Six 30 mm hinge pins carry the hydraulic lift of our sweeper, and each needs something that stops it from turning or sliding out. A pin must still come out for repair when one screw is removed.

The pin is of C45 steel, measures 29.94 mm and stands 7.8 mm proud of the post's flat outer face. An M6 tapped hole in that face lies 38 mm from the pin's axis. At the tightest pin the post's edge is 30 mm from the axis to the side, and 54 mm away in the direction of the screw; don't stand over it.

The cylinder loads the pin with 15.1 kN while it swings. With a friction of 0.15 that tries to turn the pin with 34 N m. The place is open to dust and washing. That makes 7,200 pieces a year.

A flat keeper welded to the pin does both jobs: it lies on the post, so the pin can't slide inward, and one screw holds it against turning and pulling out.

The screw sees 34 N m / 38 mm = 0.9 kN. On 4.76 mm plate that bears 900 / (6 × 4.76) = 32 MPa, so S235 is enough. At 7,200 a year the plain outline nests closely and is laser-cut with both holes finished.

The pin's hole is 30.1 mm, a slip fit for welding. The pin stands 3 mm above the plate, which leaves a corner for the weld. C45 hardens and can crack beside a cold weld, and a cracked weld would let the pin slide out, so the pin is preheated to about 200 °C and cools slowly afterwards. A 24 mm radius round it gives 9 mm of steel, and a 12 mm radius round the 6.6 mm screw hole gives nearly as much. The flag thus reaches 50 mm towards the screw and stays on the post. It is welded bare and then zinc-plated together with the pin, because zinc in the weld gives harmful fumes and pores.

The part in build123d (millimetres):

```python
"""Pin flag."""

import math
from build123d import *

PLATE = 4.76
CLEAR = {3: 3.4, 4: 4.5, 5: 5.5, 6: 6.6, 8: 9, 10: 11, 12: 13.5}  # clearance holes
PIN_D = 30
FLAG_LONG = 38


class Lever(BaseSketchObject):
    """The hull of circles (u, v, radius), given anticlockwise."""

    def __init__(self, *circles, mode=Mode.ADD):
        runs = []
        for (u, v, r), (p, q, s) in zip(circles, circles[1:] + circles[:1]):
            way = Vector(p - u, q - v)
            out = way.normalized().rotate(Axis.Z, -math.degrees(math.acos((r - s) / way.length)))
            runs.append((Vector(u, v) + out * r, Vector(p, q) + out * s))
        edges = []
        for (a, b), (c, _) in zip(runs, runs[1:] + runs[:1]):
            edges += [Edge.make_line(a, b), Edge.make_tangent_arc(b, (b - a).normalized(), c)]
        super().__init__(Face(Wire(edges)), 0, None, mode)


class Holes(BaseSketchObject):
    """Round holes of one diameter in the sketch."""

    def __init__(self, diameter, points):
        faces = [Face(Wire.make_circle(diameter / 2, Plane((*tuple(p)[:2], 0)))) for p in points]
        super().__init__(Compound(faces), 0, None, Mode.SUBTRACT)


with BuildPart() as flag:
    with BuildSketch():
        Lever((0, 0, 24), (FLAG_LONG, 0, 12))
        Holes(PIN_D + 0.1, [(0, 0)])
        Holes(CLEAR[6], [(FLAG_LONG, 0)])
    extrude(amount=PLATE)

result = flag.part
```
